In a robot's spring balancer, each medium coil spring ends in an acetal guide cup. The spring's ground end must not cut into the plastic, so it needs a seat, one at each end of four springs: 2,400 a year.

On the cup's axis, the seat lies on a flat floor between two sleeves. The inner sleeve is 75 mm outside, with a 0.4 mm radius at its root. The outer one is 94 mm inside, with a 0.8 mm radius. The spring is 92 mm outside, of 8 mm wire, and presses with up to about 1.6 kN, rising and falling with every stroke of the arm. The spring's working length allows 2 mm for the seat. Some grease is present.

The ground end of a coil tapers to a thin tip, and it would work its way into acetal. A hard flat ring spreads the load. It is laser-cut from hardened spring-steel strip, so it needs no heat treatment afterwards, and then blackened.

The ring is 76 mm inside and 92 mm outside, the same as the coil, so the wire is supported over its full width. The gap to the inner sleeve is 0.5 mm and to the outer one 1 mm. Both are larger than the root radii, so the ring lies flat on the floor and does not ride up on a fillet.

Its 2,100 mm² bring the pressure on the plastic down to about 0.8 MPa. The thickness is the 2 mm that the spring's length allows.

CAD program (OpenSCAD, mm):

```openscad
// Middle seat washer.

$fn = 96;

eps = 0.01;

SEAT_WASHER_T = 2;
MIDDLE_SPRING_WIRE = 8;
MIDDLE_SPRING_OUTER = 92;

module washer(bore, outside, thick) {
    difference() {
        cylinder(d = outside, h = thick);
        translate([0, 0, -eps])
            cylinder(d = bore, h = thick + 2 * eps);
    }
}

washer(MIDDLE_SPRING_OUTER - 2 * MIDDLE_SPRING_WIRE, MIDDLE_SPRING_OUTER, SEAT_WASHER_T);
```
